Inside a robot's hollow elbow, two cable plugs need a fixed place to mate, so that the harness can be changed without cutting it.

- The bracket hangs on the inside of a 6 mm wall with two 5.5 mm holes 46 mm apart. M5 screws come from outside, and no spanner reaches the inside.
- It holds two snap-in sockets made for a 2 mm panel. One body is 21 × 10 mm, with a collar 24 mm long; the other is 13 × 8 mm, with a collar 16 mm long. Tails reach 14 mm behind the panel's front face, and mated plugs stand 18 mm in front.
- Fingers must reach both latches from one side.
- The elbow swings all day; the load is a hand pushing a plug home.
- Dry, some dust. 300 a year.

The sockets snap into a 2 mm panel, so the whole bracket is 2 mm DC01, laser-cut and bent once, then zinc-plated.

One leg, 64 mm wide, lies on the wall. It has two 6.4 mm holes for M5 clinch nuts, 46 mm apart, because nobody can hold a loose nut in there. The other leg is a shelf that stands 35 mm out from the wall, with its upper face 14 mm below the screws.

Both sockets sit in one row, 25 mm from the wall and 26 mm apart, so their latches face the same way and 6 mm stay free between the collars. The cut-outs are 21.2 × 10.2 mm and 13.2 × 8.2 mm, which gives each body 0.1 mm all round. About 5 mm of sheet remains in front of the larger one.

The part in FreeCAD (millimetres):

```python
"""Elbow bracket. The origin lies on the wall, midway between the screws: x runs along them, y up toward the plugs, z out from the wall."""

import math
import FreeCAD as App
import Part
from FreeCAD import Vector

X, Y, Z = Vector(1, 0, 0), Vector(0, 1, 0), Vector(0, 0, 1)
SIDES = (-1, 1)
CLINCH_NUTS = {3: (4.2, 6.3, 1.5), 4: (5.4, 7.9, 2), 5: (6.4, 8.7, 2)}  # shank, body, height
SHEET = 2
SHEET_R = 2
CONNECTORS = {"Wrist": (12, 3), "Signal": (10, 2)}  # ways, pitch; two rows of crimp contacts
HALF, DROP = 32, 14  # drop: from its screws to its shelf
SHELF_CONNECTORS = [("Wrist", -13), ("Signal", 13)]  # (kind, x)
JUNCTION_PITCH, BRACKET_TOP, SHELF_DEPTH, SHELF_ROW = 46, 9, 35, 25
SOCKET_CUTOUT = 1.1

low, bend = -DROP - SHEET, SHEET + SHEET_R


def point(y, z):
    return Vector(-HALF, y, z)


def bend_middle(r):
    """The point halfway round the bend at radius r."""
    d = r * math.sqrt(0.5)
    return point(low + bend - d, bend - d)


profile = Part.Wire([
    Part.LineSegment(point(low + bend, 0), point(BRACKET_TOP, 0)).toShape(),
    Part.LineSegment(point(BRACKET_TOP, 0), point(BRACKET_TOP, SHEET)).toShape(),
    Part.LineSegment(point(BRACKET_TOP, SHEET), point(low + bend, SHEET)).toShape(),
    Part.Arc(point(low + bend, SHEET), bend_middle(SHEET_R), point(-DROP, bend)).toShape(),
    Part.LineSegment(point(-DROP, bend), point(-DROP, SHELF_DEPTH)).toShape(),
    Part.LineSegment(point(-DROP, SHELF_DEPTH), point(low, SHELF_DEPTH)).toShape(),
    Part.LineSegment(point(low, SHELF_DEPTH), point(low, bend)).toShape(),
    Part.Arc(point(low, bend), bend_middle(bend), point(low + bend, 0)).toShape(),
])
bracket = Part.Face(profile).extrude(X * (2 * HALF))

cuts = []
for kind, at in SHELF_CONNECTORS:
    ways, pitch = CONNECTORS[kind]
    x, z = ways * pitch / 4 + 0.5 + SOCKET_CUTOUT, pitch + 1 + SOCKET_CUTOUT
    cuts.append(Part.makeBox(2 * x, SHEET + 2, 2 * z, Vector(at - x, low - 1, SHELF_ROW - z)))
for s in SIDES:
    cuts.append(Part.makeCylinder(CLINCH_NUTS[5][0] / 2, SHEET + 2, Vector(s * JUNCTION_PITCH / 2, 0, -1), Z))

result = bracket.cut(cuts)
Part.show(result)
```
